The encoders of a robot arm keep their count from a lithium cell in the cast base, and the cell must be changed from outside without opening anything else. Its opening is 126 x 38 mm with 10 mm corners, in a milled face that offers 155 x 62 mm. Around it are four M5 threads, at ±67 and ±22 mm from the centre. The closure has to keep dust out over a 1.5 mm rubber gasket. It also carries the cell's circuit board, 118 x 28 mm, on two M3 standoffs 108 mm apart, so that the board comes out with it. 300 a year.

Everything hangs on one flat plate, 148 x 58 mm, which overlaps the opening by 11 mm at the ends and 10 mm along the sides for the gasket. The board passes the opening with 4 mm to spare at each end and 5 mm at each side.

I cut the plate by laser from S235 sheet, 4.76 mm thick. The screws are 134 mm apart along its length, and thick sheet stays flat between them and keeps the gasket pressed. The four 5.5 mm holes lie at the corners, where the opening's rounding leaves the gasket about 6 mm of land inside each hole.

Two 3.4 mm holes take the standoffs' screws from outside. They are drilled after the laser. The plate is tumbled to take off the burr, and painted.

The model, in build123d:

```python
"""Cell cover."""

import math
from typing import NamedTuple
from build123d import *

UP = (0, 0, 1)
DOWN = (0, 0, -1)
FAR = (0, 1, 0)
FRONT = (1, 0, 0)


class Holes(NamedTuple):
    """Like holes that start at spots, on a face that looks along way."""
    spots: list
    way: tuple
    d: float
    depth: float
    pitch: float = 0  # tapped, if not 0
    through: bool = False
    seat: tuple = ()  # diameter and height of a counterbore or spot face over the spot


def plane(at, way):
    """The plane at a point that looks along way."""
    return Plane(at, x_dir=FRONT if abs(way[0]) < 1e-6 else Vector(FAR if abs(way[2]) > 1e-6 else UP).cross(Vector(way)), z_dir=way)


def polar(r, angle):
    return r * math.cos(math.radians(angle)), r * math.sin(math.radians(angle))


def circle(count, d, at=(0, 0, 0), way=UP, start=None):
    """Spots on a bolt circle; the first lies half a pitch from X unless start says otherwise."""
    first = 180 / count if start is None else start
    return [tuple(plane(at, way).from_local_coords(polar(d / 2, first + 360 * k / count))) for k in range(count)]


def pair(at, apart, angle=0, way=UP):
    """Two spots, on a line through at."""
    return circle(2, apart, at, way, angle)


PITCH = {3: 0.5, 4: 0.7, 5: 0.8, 6: 1, 8: 1.25, 10: 1.5, 12: 1.75, 16: 2}
RUN_OUT = 3  # pitches of drilled hole under a blind thread


def tapped(spots, way, d, depth, through=False):
    return Holes(spots, way, d, depth, PITCH[d], through)


HATCH_R = 10
BAY_AT = (-20, 218, 62)
BAY_TAPS = tapped([(BAY_AT[0] + x, BAY_AT[1], BAY_AT[2] + z) for x in (-67, 67) for z in (-22, 22)], FAR, 5, 10)
PANEL_T = 4.76
PANEL_R = 6
LID_W, LID_H = 148, 58
LID_HOLES = Holes([(x - BAY_AT[0], z - BAY_AT[2], 0) for x, _, z in BAY_TAPS.spots], DOWN, 5.5, PANEL_T, through=True)
BOARD_HOLES = 108
POST_HOLES = Holes(pair((0, 0, 0), BOARD_HOLES), DOWN, 3.4, PANEL_T, through=True)


def outline(corners):
    """The face inside the corners (x, y); a third number rounds that corner."""
    edges, ends = [], []
    for before, (x, y, *r), after in zip(corners[-1:] + corners[:-1], corners, corners[1:] + corners[:1]):
        p = Vector(x, y)
        a, b = (Vector(*before[:2]) - p).normalized(), (Vector(*after[:2]) - p).normalized()
        half = math.radians(a.get_angle(b)) / 2
        run = r[0] / math.tan(half) if r else 0
        ends.append((p + a * run, p + (a + b).normalized() * r[0] * (1 / math.sin(half) - 1) if run else None, p + b * run))
    for (start, mid, end), following in zip(ends, ends[1:] + ends[:1]):
        if mid is not None:
            edges.append(Edge.make_three_point_arc(start, mid, end))
        if (following[0] - end).length > 1e-6:
            edges.append(Edge.make_line(end, following[0]))
    face = Face(Wire(edges))
    return face if face.normal_at().Z > 0 else outline(corners[::-1])


def tap_drill(holes):
    return round(holes.d - holes.pitch + 0.001, 1)


def drill(*groups):
    tools = []
    for holes in groups:
        r, core = holes.d / 2, tap_drill(holes) / 2
        end = -holes.depth - RUN_OUT * holes.pitch
        mouth = [(0, holes.seat[1] + 1), (holes.seat[0] / 2, holes.seat[1] + 1), (holes.seat[0] / 2, 0), (r, 0)] if holes.seat else [(0, 1), (r, 1)]
        if holes.through:
            floor = [(r, -holes.depth - 1), (0, -holes.depth - 1)]
        else:
            floor = [*([(r, -holes.depth), (core, -holes.depth)] if holes.pitch else []), (core, end), (0, end - 0.6 * core)]
        tool = Solid.revolve(Plane.XZ * outline(mouth + floor), 360, Axis.Z)
        tools += [plane(spot, holes.way).location * tool for spot in holes.spots]
    add(tools, mode=Mode.SUBTRACT)


def hatch_plate(w, h, t, holes, opening=()):
    with BuildPart() as plate:
        with BuildSketch():
            RectangleRounded(w, h, PANEL_R)
            if opening:
                RectangleRounded(*opening, HATCH_R, mode=Mode.SUBTRACT)
        extrude(amount=t)
        drill(holes)
    return plate.part


def lid_blank():
    return hatch_plate(LID_W, LID_H, PANEL_T, LID_HOLES)


with BuildPart() as cover:
    add(lid_blank())
    drill(POST_HOLES)

result = cover.part
```
